In a robot motor, tie bolts press the stator's sheet stack onto a shoulder. This part passes the pull of two bolts to the stack's rear face.
- Bolts: two M4, 42.5 mm from the motor's axis and 60° apart, 2.75 kN each; heads 7 mm across, 4 high.
- Stack: 86 mm across; at each bolt an open notch 4.5 wide reaches in to a radius of 40.25.
- Inside: wrapped winding, 76.4 mm across, not to be touched.
- Outside: 86 mm bore, opened to 8 mm pockets round the bolts.
- Behind: another part begins 7 mm from the stack, whose height may grow by 0.5 mm.
- Up to 140 °C.
- 2,400 a year.

Each bolt stands over an open notch at the very edge of the stack, so a bare head would press on a thin crescent of sheet and lean outward. A flat arc under both heads cures this.

Between the bolts it bulges outside the line that joins them, and its ends run 10° past them, inside that line. It therefore bears on both sides of the pull and cannot tip.

The arc runs from 78 to 85.6 mm in diameter, 0.8 mm clear of the winding and 0.2 mm clear of the bore. Ears of 7.6 mm support the whole head and fit the 8 mm pockets; the holes are 4.3 mm.

Thickness is 2 mm: with a 4 mm head that leaves 1 mm behind, and still 0.5 on the tallest stack. The outline is laser cut from C45, tumbled and blackened.

The model, in FreeCAD:

```python
"""Stack clamp. Lies on the stack's rear face, under the heads of two tie bolts; its middle is on +y."""

import math
import FreeCAD as App
import Part
from FreeCAD import Vector

BOLT_PCD = 85
BOLT_ANGLES = [60, 120, 240, 300]
STACK_CLAMP_BORE, STACK_CLAMP_D, STACK_CLAMP_T, STACK_CLAMP_SPAN, STACK_CLAMP_EAR, STACK_CLAMP_HOLE = 78, 85.6, 2, 80, 7.6, 4.3


def polar(radius, angle):
    return radius * math.cos(math.radians(angle)), radius * math.sin(math.radians(angle))


def on_circle(pcd, angles, z=0):
    return [Vector(*polar(pcd / 2, a), z) for a in angles]


bolts = on_circle(BOLT_PCD, BOLT_ANGLES[:2])

clamp = Part.makeCylinder(STACK_CLAMP_D / 2, STACK_CLAMP_T, Vector(0, 0, 0), Vector(0, 0, 1), STACK_CLAMP_SPAN)
clamp = clamp.rotated(Vector(0, 0, 0), Vector(0, 0, 1), 90 - STACK_CLAMP_SPAN / 2)
clamp = clamp.multiFuse([Part.makeCylinder(STACK_CLAMP_EAR / 2, STACK_CLAMP_T, p) for p in bolts])
for p in bolts:
    clamp = clamp.cut(Part.makeCylinder(STACK_CLAMP_HOLE / 2, STACK_CLAMP_T, p))
clamp = clamp.cut(Part.makeCylinder(STACK_CLAMP_BORE / 2, STACK_CLAMP_T))

result = clamp.removeSplitter()
Part.show(result)
```
